A pinned bobbin slides down a 30° deck out of a nest post, stops on this piece while one row of pins is folded outward, then drops into a chute.

Datum: the nest's axis at the deck's top; x downhill, y across, z up. The post's end face is at x = 23, with its channel floor at z = 87.4 and two M6 threads at y = 1 and 15, z = 70. The bobbin is 14 long, 16 wide and 8 high. Its 1 mm pins stand up in rows at y = ±6; the row at +6 is folded toward +y. A gate on the folding blade, at x = 37.2, stops the bobbin, and moves aside with the blade.

A 32 mm air cylinder pulls the folding blade with 415 N. Its face is at y = 67, its axis at x = 44, z = 99; it has a 12 mm rod and four M5 screws on a 32.5 mm square. The bobbin must fall freely beyond x = 37, from y = -12 to 22. Sixty a year.

One block of C45, sawn and milled, holds the floor, the folding edge and the cylinder's seat, so their positions relative to each other don't depend on fitting.

The floor lies at z = 87.1, which is 0.3 below the post's, so the bobbin has no step to climb. Its top is then at 95.1. A lip 1.5 thick starts at 95.8 and reaches in to y = 7.2, over the bobbin's edge. It holds the bobbin down, and its upper edge, rounded to 1 mm, is the former for the pins. The pins' sides at y = 6.5 pass it by 0.7.

A notch from x = 37 and up to y = 22 opens the way to the chute. Behind it a 6 mm wall carries the cylinder, with a 13 mm hole for the rod. Two screws enter from the notch's face, their heads partly sunk, and pull the block against the post. Their 6.6 mm holes leave 0.3 of play all round, as much as the floor's drop, and the cylinder's weight tilts the block. So the floor is set parallel to the post's and 0.3 below it, with a straightedge and a feeler, before they are tightened.

The model, in CadQuery:

```python
"""Exit ramp. The pinned bobbin stops under its lip, which holds it down and is the former for the far row of pins."""

import math
import cadquery as cq

TRACK_FLOOR = 88
RAMP_FLOOR = TRACK_FLOOR - 0.9
POST_L = 46
CHANNEL = 16.5
RAMP_END, RAMP_Y, RAMP_Z, RAMP_WALL, RAMP_NOTCH = 68, (-12, 67), (62.5, 122.5), 6, 22
FORMER_X, FORMER_Y, FORMER_Z, FORMER_WALL = (23, 37), (7.2, 20), (95.8, 97.3), 8.6
BENDER_AXIS = (44, 99)
PITCH = {5: 0.8}
CLEAR = {6: 6.6}


def grid(x_pitch, y_pitch, centre=(0, 0)):
    """The corners of a rectangle; a pitch of 0 gives a pair."""
    return [(centre[0] + i * x_pitch / 2, centre[1] + j * y_pitch / 2) for i in ((-1, 1) if x_pitch else (0,)) for j in ((-1, 1) if y_pitch else (0,))]


RAMP_SCREWS = grid(14, 0, (8, 70))
BENDER_SCREWS = grid(32.5, 32.5, BENDER_AXIS)


def block(x0, x1, y0, y1, z0, z1):
    return cq.Workplane("XY").box(x1 - x0, y1 - y0, z1 - z0, centered=False).translate((x0, y0, z0))


def tap(m, depth):
    """A blind tapped hole: the tap drill goes three pitches further."""
    r = (m - PITCH[m]) / 2
    end = depth + 3 * PITCH[m]
    tip = end + r / math.tan(math.radians(59))
    return (
        cq.Workplane("XY")
        .polyline([(0, 0), (m / 2, 0), (m / 2, -depth), (r, -depth), (r, -end), (0, -tip)])
        .close()
        .revolve(360, (0, 0, 0), (0, 1, 0))
    )


start, (near, far), (a, b), (edge, back) = POST_L / 2, RAMP_Y, FORMER_X, FORMER_Y

lip = block(a, b, edge, back, *FORMER_Z).edges("|X and >Z and <Y").fillet(1)
ramp = (
    block(start, RAMP_END, near, far, RAMP_Z[0], RAMP_FLOOR)
    .union(block(a, b, FORMER_WALL, back, RAMP_FLOOR, FORMER_Z[1]))
    .union(lip)
    .union(block(start, b, near, -CHANNEL / 2 - 1, RAMP_FLOOR, FORMER_Z[1]))
    .cut(block(b, RAMP_END, near, RAMP_NOTCH, *RAMP_Z))  # the parts drop into the chute here
    .union(block(start, RAMP_END, far - RAMP_WALL, far, RAMP_FLOOR, RAMP_Z[1]))  # the bender's cylinder stands on it
)

bender_face = cq.Workplane("XZ", origin=(0, far, 0))
ramp = ramp.copyWorkplane(bender_face).pushPoints([BENDER_AXIS]).circle(13 / 2).cutBlind(RAMP_WALL)
for x, z in [p for p in BENDER_SCREWS if p[1] < RAMP_FLOOR]:
    ramp = ramp.cut(tap(5, 8).translate((x, far, z)))
ramp = (
    ramp.copyWorkplane(bender_face)
    .pushPoints([p for p in BENDER_SCREWS if p[1] > RAMP_FLOOR])
    .circle(5 / 2)
    .cutBlind(RAMP_WALL)
)
ramp = (
    ramp.copyWorkplane(cq.Workplane("YZ", origin=(b, 0, 0)))
    .pushPoints(RAMP_SCREWS)
    .cboreHole(CLEAR[6], 11, b - start - 10)
)

result = ramp
```
